- Mounting panel inside a machine's control cabinet, fitted out and wired on the bench, then put in as one unit.
- The cabinet is 505 x 607 mm inside. Four bosses with M6 threads stand at (±195, ±235) mm from its centre.
- It carries two 35 mm DIN rails, 400 mm long, at heights of +130 and -90 mm, each held by M5 screws at ±185 mm. Rails and devices weigh about 2.4 kg.
- An M5 earth stud goes at (120, -215) mm and must have sound electrical contact with the panel.
- The back can't be reached once it is in.
- Wires need room down both sides.
- 25 a year.

Since nobody can reach behind the panel, every screw that fixes something to it needs a thread in the sheet itself. That sets the thickness: 4.76 mm gives an M5 screw almost six turns. For 2.4 kg of devices a thinner sheet would do.

Steel with zinc plating is the right surface. It conducts, so the earth stud has contact without any scraping, which paint would need.

The panel is 424 x 504 mm. That covers the four bosses with 17 mm to the edge and leaves about 40 mm on either side, and 50 mm above and below, for wires. The boss holes are 6.6 mm for M6 screws. Four M5 threads take the rails and a fifth the earth stud, low down and away from the devices.

The laser cuts all of it flat; tapping and plating follow.

CAD program (CadQuery, mm):

```python
"""Back panel."""

import cadquery as cq

BOTH = (-1, 1)
THIN = 4.76
CLEAR = {4: 4.5, 5: 5.5, 6: 6.6, 8: 9, 10: 11}
PANEL_T = THIN
PANEL_BOLTS = [(x, z) for x in (-195, 195) for z in (-235, 235)]
DIN_RAIL_Z = (130, -90)
DIN_RAIL_BOLT = 185
EARTH_AT = (120, -215)

panel = (
    cq.Workplane("XZ")
    .rect(2 * 212, 2 * 252)
    .extrude(-PANEL_T)
    .edges("|Y")
    .fillet(5)
    .pushPoints(PANEL_BOLTS)
    .hole(CLEAR[6])
    .pushPoints([(s * DIN_RAIL_BOLT, z) for s in BOTH for z in DIN_RAIL_Z] + [EARTH_AT])
    .hole(5)
)

result = panel
```
